We need the sliding seal for a hand vacuum pump. It runs in a greased plastic bore that widens from 30.1 to 30.3 mm over the 25.4 mm stroke, with up to 50 kPa of vacuum in front and open air behind. It sits behind a piston head 29.4 mm across, on a hub 11 mm in diameter and 3 mm high. A clamping ring 1.5 mm thick, 26.5 mm across at its front face and 26.7 mm at its rear, takes the rear half of that hub and is pressed forward by a spring. The piston has no other guide and rocks by up to 2.4°, so the seal must follow it, with little drag for a weak hand.

An O-ring in a groove would lose contact on one side as the piston rocks, or drag hard if squeezed enough to prevent it. A cup with a long lip bends instead. The lip points to the rear, where the pressure is higher, so the vacuum presses it outward onto the bore.

It is 31.3 mm across when free, which leaves 0.6 mm of squeeze a side at the start of the stroke and 0.5 mm at the end. The lip is 1.2 mm thick at its tip and touches on a band 0.8 mm wide. The base is 1.5 mm thick, to fill the hub's front half, and its 10.6 mm hole stretches onto the hub and seals there.

Nitrile suits the silicone grease. I compression-mould the cup and part the mould at the lip's end face, so that no flash crosses the sealing band. What forms at the band's rear edge is trimmed flush, or it would rub on the bore.

The model, in FreeCAD:

```python
"""Piston cup."""

import FreeCAD as App
import Part
from FreeCAD import Vector

SEAT_R = 5.5
LIP_R = 15.65
LIP_H = 5.6
LIP_T = 1.2
SEAL_T = 1.5
LIP_ROOT = LIP_R - LIP_T - 1.2

# The thin lip runs in silicone grease, and points to the rear, where the pressure is higher
profile = Part.makePolygon([
    Vector(SEAT_R - 0.2, 0, 0),
    Vector(LIP_R - 1.5, 0, 0),
    Vector(LIP_R, 0, LIP_H - 0.8),
    Vector(LIP_R, 0, LIP_H),
    Vector(LIP_R - LIP_T, 0, LIP_H),
    Vector(LIP_ROOT, 0, SEAL_T),
    Vector(SEAT_R - 0.2, 0, SEAL_T),
    Vector(SEAT_R - 0.2, 0, 0),
])
cup = Part.Face(profile).revolve(Vector(0, 0, 0), Vector(0, 0, 1), 360)

result = cup
Part.show(result)
```
